Each of a robot arm's three drives has a slipping clutch, in which a bronze worm wheel is wedged between a fixed cone and this sliding one. Take the wheel's middle plane as zero. The wheel's bore would measure 92 mm there and widens outward at 10° to the axis, up to its face at 19 mm. The fixed cone ends 1.5 mm on the far side of zero. This piece slides on a 71.44 mm sleeve and is kept from turning by six 6 mm pins on an 82 mm circle, which reach to 14.5 mm. A disc spring, 72 mm inside, presses on it at 19.5 mm with up to 26.5 kN. The clutch slips at 1,600 N m, half of it here, in gear grease with a friction of 0.11. Thirty are needed a year.

Wedging multiplies the spring: 26.5 kN / sin 10° presses the faces together with 153 kN, and 0.11 × 153 × 47.8 mm gives the 800 N m wanted from this side. Spread over about 5,200 mm², that is 29 MPa. Steel against the wheel's bronze suits a greased face that slips now and then, so I turn the cone from C45.

It runs from 1.5 to 19.5 mm, which leaves 3 mm to the fixed cone; the two can't meet before the wheel is gripped. The last millimetre is cylindrical. The 71.5 mm bore slides freely on the sleeve.

Six 6.2 mm holes go right through for the pins. Each carries 800 / (6 × 0.041) = 3.3 kN on 13 mm of length, or 42 MPa. About 2.1 mm of steel remains on either side of a hole at the thin end.

The part in FreeCAD (millimetres):

```python
"""Clutch cone."""

import FreeCAD as App
import Part
from FreeCAD import Vector
from math import cos, radians, sin, tan

CONE_D = 92
CONE_ANGLE = 10
CONE_END = 19.5
SLEEVE_D = 71.5
CLUTCH_PCD = 82


def polar(r, angle, centre=(0, 0)):
    return centre[0] + r * cos(radians(angle)), centre[1] + r * sin(radians(angle))


def circle_of(pcd, count, start=0, centre=(0, 0)):
    return [polar(pcd / 2, start + 360 * k / count, centre) for k in range(count)]


def holes(shape, points, d):
    """Through holes along z."""
    box = shape.BoundBox
    return shape.cut([Part.makeCylinder(d / 2, box.ZLength + 2, Vector(x, y, box.ZMin - 1)) for x, y in points])


def cone_d(z):
    """The diameter of the clutch's two cones, z from the wheel's middle."""
    return CONE_D + 2 * abs(z) * tan(radians(CONE_ANGLE))


CLUTCH_PINS = circle_of(CLUTCH_PCD, 6)

# Half the section; square edges are broken
start = 1.5
edge = 0.3
bore_r = SLEEVE_D / 2
rim_r = cone_d(CONE_END - 1) / 2
points = [
    Vector(cone_d(start) / 2, 0, start),
    Vector(rim_r, 0, CONE_END - 1),
    Vector(rim_r, 0, CONE_END - edge),
    Vector(rim_r - edge, 0, CONE_END),
    Vector(bore_r + edge, 0, CONE_END),
    Vector(bore_r, 0, CONE_END - edge),
    Vector(bore_r, 0, start + edge),
    Vector(bore_r + edge, 0, start),
]
half_section = Part.Face(Part.makePolygon(points + points[:1]))

cone = half_section.revolve(Vector(0, 0, 0), Vector(0, 0, 1), 360)
cone = holes(cone, CLUTCH_PINS, 6.2)

result = cone
Part.show(result)
```
